A flexible bristle disc is held on the front of a wand's head by this ring. The datum is the rear face of the head's edge, which is 63.8 mm across and 1.7 mm thick; just behind it the body is 61.6 mm across, and 3.7 mm behind it a cone begins to narrow. The disc's flange is 63.6 mm across and must be pressed back until its front face lies 6.3 mm ahead of the datum. Inside a 58 mm circle the disc has to flex freely. The ring goes on from the front, by hand and without tools, over the closed bristles. A user must be able to take it off with a screwdriver to change a worn disc. The head may be no more than 80 mm across. 100,000 are needed a year, for a cheap household product.

A snap fit needs no extra parts and should come off again, so the ring is moulded in ABS with three barbs, each 10 mm wide. They reach 0.6 mm behind the head's edge, with a slope on the entry side and a square face on the other.

To pass the edge, the ring springs out of round. Between the barbs its bore clears the edge by 0.7 mm, so these stretches have room to move inward. In front of each barb the wall is thicker and clears the edge by only 0.05 mm, which keeps the ring centred. The wall is about 1.5 mm and the outside 68.4 mm.

A ledge 1.5 mm thick bears on the disc's flange and stops at 58.4 mm inside, clear of the part that flexes. The square faces of the barbs would normally need side cores. Instead, a window through the ledge in front of each barb lets blades of the mould reach them along the axis.

CAD program (FreeCAD, mm):

```python
"""Retaining ring. The head's rim. Its ledge bears on the disc's flange; it springs out of round until its barbs catch behind the head's edge.
z runs forward along the axis; the datum, the rear face of the head's edge, is at z = CATCH_Z (30.8 mm)."""

import math

import FreeCAD as App
import Part
from FreeCAD import Vector

RIM_Z = 26.5
HEAD_L = 40
HEAD_D = 68
LID_R = 31.9
CATCH_Z = 30.8
BARBS, BARB_W, BARB, RING_GAP, LEDGE_T = 3, 10, 0.6, 0.7, 1.5
DISC_Z = 36.5
FLEX_R = 29
WEB_T = 1.2
LEDGE_Z = DISC_Z + WEB_T / 2

ORIGIN, AXIS = Vector(0, 0, 0), Vector(0, 0, 1)


def turned(*corners):
    """A round body from the corners of its section: (r, z), or (r, z, radius)."""
    points = [Vector(c[0], 0, c[1]) for c in corners]
    arcs, ends = [], []
    for i, corner in enumerate(corners):
        point = points[i]
        if len(corner) == 2:
            arcs.append(None)
            ends.append((point, point))
            continue
        radius = corner[2]
        back = (points[i - 1] - point).normalize()
        ahead = (points[(i + 1) % len(points)] - point).normalize()
        half = back.getAngle(ahead) / 2
        length = radius / math.tan(half)
        start, end = point + back * length, point + ahead * length
        middle = point + (back + ahead).normalize() * (radius / math.sin(half) - radius)
        arcs.append(Part.Arc(start, middle, end).toShape())
        ends.append((start, end))
    edges = []
    for i, arc in enumerate(arcs):
        if arc:
            edges.append(arc)
        edges.append(Part.LineSegment(ends[i][1], ends[(i + 1) % len(ends)][0]).toShape())
    return Part.Face(Part.Wire(edges)).revolve(ORIGIN, AXIS, 360)


def around(shape):
    """One copy of the shape for each barb."""
    return Part.makeCompound([shape.rotated(ORIGIN, AXIS, i * 360 / BARBS) for i in range(BARBS)])


def barb_windows():
    """The way through the ring's ledge to the square face of each barb."""
    height = HEAD_L - CATCH_Z
    flare = height * math.tan(math.radians(0.6))
    sections = []
    for z, grow in ((CATCH_Z, 0), (HEAD_L, flare)):
        outer = LID_R + 0.05 + grow
        inner = LID_R - BARB - 0.5 - grow
        half = (BARB_W + 0.6) / 2 + grow
        x_outer = math.sqrt(outer**2 - half**2)
        x_inner = math.sqrt(inner**2 - half**2)
        a, b = Vector(x_inner, -half, z), Vector(x_outer, -half, z)
        c, d = Vector(x_outer, half, z), Vector(x_inner, half, z)
        sections.append(Part.Wire([
            Part.LineSegment(a, b).toShape(),
            Part.Arc(b, Vector(outer, 0, z), c).toShape(),
            Part.LineSegment(c, d).toShape(),
            Part.Arc(d, Vector(inner, 0, z), a).toShape(),
        ]))
    return around(Part.makeLoft(sections, True, False))


rim, bore, front, tip = HEAD_D / 2, LID_R + RING_GAP, LEDGE_Z + LEDGE_T, LID_R - BARB
# Half a turn puts the seam of the round body between two barbs.
barbs = turned(
    (bore, RIM_Z), (tip + 0.7, RIM_Z), (tip, CATCH_Z - 0.3), (tip, front), (bore, front)
).rotated(ORIGIN, AXIS, 180).common(
    around(Part.makeBox(10, BARB_W, HEAD_L, Vector(LID_R - 5, -BARB_W / 2, 0)))
)
ring = barbs.fuse(
    turned((bore, RIM_Z), (rim + 0.2, RIM_Z), (rim - 0.1, HEAD_L, 0.6), (bore - 0.1, HEAD_L, 0.6), (bore - 0.2, front, 0.4),
           (FLEX_R + 0.2, front, 0.5), (FLEX_R + 0.2, LEDGE_Z, 0.3), (bore - 0.1, LEDGE_Z, 0.4))
).removeSplitter().cut(barb_windows()).removeSplitter()

result = ring
Part.show(result)
```
